- Carries one end of a belt pulley in a linear axis. Two per axis, so 600 a year.
- Datum: the pulley's axis; x across it, z up.
- Bearing: 6900, 10 x 22 x 6, already pressed on the pulley, so the bracket is pushed over it from the end. A 10 mm shaft stub may pass on through.
- The frame's top face lies at z = -2, with M4 threads at x = ±21.5 in line with the bracket's middle.
- Between them is a recess 34.1 mm wide, with its floor at z = -16.5.
- Free height above the axis: 14.5 mm up to 19 mm on either side of it, and 10 mm farther out, in an opening 56 mm wide. Along the axis there is room for 9.5 mm, because a coupling turns just behind one bracket.
- The belt pulls up with about 320 N on each bracket at worst, with up to 70 N of that sideways.

The pull is upward, away from the frame, so the bracket hangs in the recess by two ears and its screws hold it down. Each M4 takes about 160 N. An ear is 9 × 6 mm at its root, 4.5 mm from the screw, so it bends with 160 × 4.5 / 54 = 13 MPa. Aluminium is ample, and 600 a year are milled from bar or plate.

The body is 34 mm wide and fits the recess with 0.1 mm of play, which takes the sideways pull and lines the bracket up. It is 27 mm high, with its top 1 mm under the limit, and leaves 2.5 mm above and below the bearing.

The seat is 22 mm in diameter and 6.1 mm deep, a sliding fit, because the outer ring stands still. Behind it the bore narrows to 19.5 mm. That gives the outer ring a shoulder and lets the stub through.

CAD program (CadQuery, mm):

```python
"""Pulley bracket. Carries one end of the pulley; the bearing goes in from z = 0.

Here y is up, and z runs along the pulley's axis.
"""

import cadquery as cq

CLEARANCE = {2.5: 2.9, 3: 3.4, 4: 4.5, 5: 5.5, 6: 6.6}
LEAD_IN = 0.5
BASE_H = 35
FRAME_H = 17
FRAME_Z = BASE_H
PLATE_Z = FRAME_Z + FRAME_H
MOTOR_Z = 54
IDLER_BORE = 19.5
BEARING_OD = 22
BEARING_W = 6
BRACKET_W, BRACKET_T, BRACKET_H = 34, 9, 27
EAR_SPAN = 52
EAR_T = 6
EAR_X = 21.5
EAR_Z = PLATE_Z - MOTOR_Z
SEAT_DEPTH = BEARING_W + 0.1

ears = (
    cq.Workplane("XY")
    .center(0, EAR_Z + EAR_T / 2)
    .rect(EAR_SPAN, EAR_T)
    .extrude(-BRACKET_T)
)
ear_holes = (
    cq.Workplane("XZ", origin=(0, EAR_Z + EAR_T, -BRACKET_T / 2))
    .pushPoints([(EAR_X, 0), (-EAR_X, 0)])
    .circle(CLEARANCE[4] / 2)
    .extrude(EAR_T)
)

result = (
    cq.Workplane("XY")
    .rect(BRACKET_W, BRACKET_H)
    .extrude(-BRACKET_T)
    .union(ears)
    .faces(">Z")
    .workplane(origin=(0, 0, 0))
    .cboreHole(IDLER_BORE, BEARING_OD, SEAT_DEPTH)
    .faces(">Z")
    .edges("%CIRCLE")
    .chamfer(LEAD_IN)
    .cut(ear_holes)
)
```
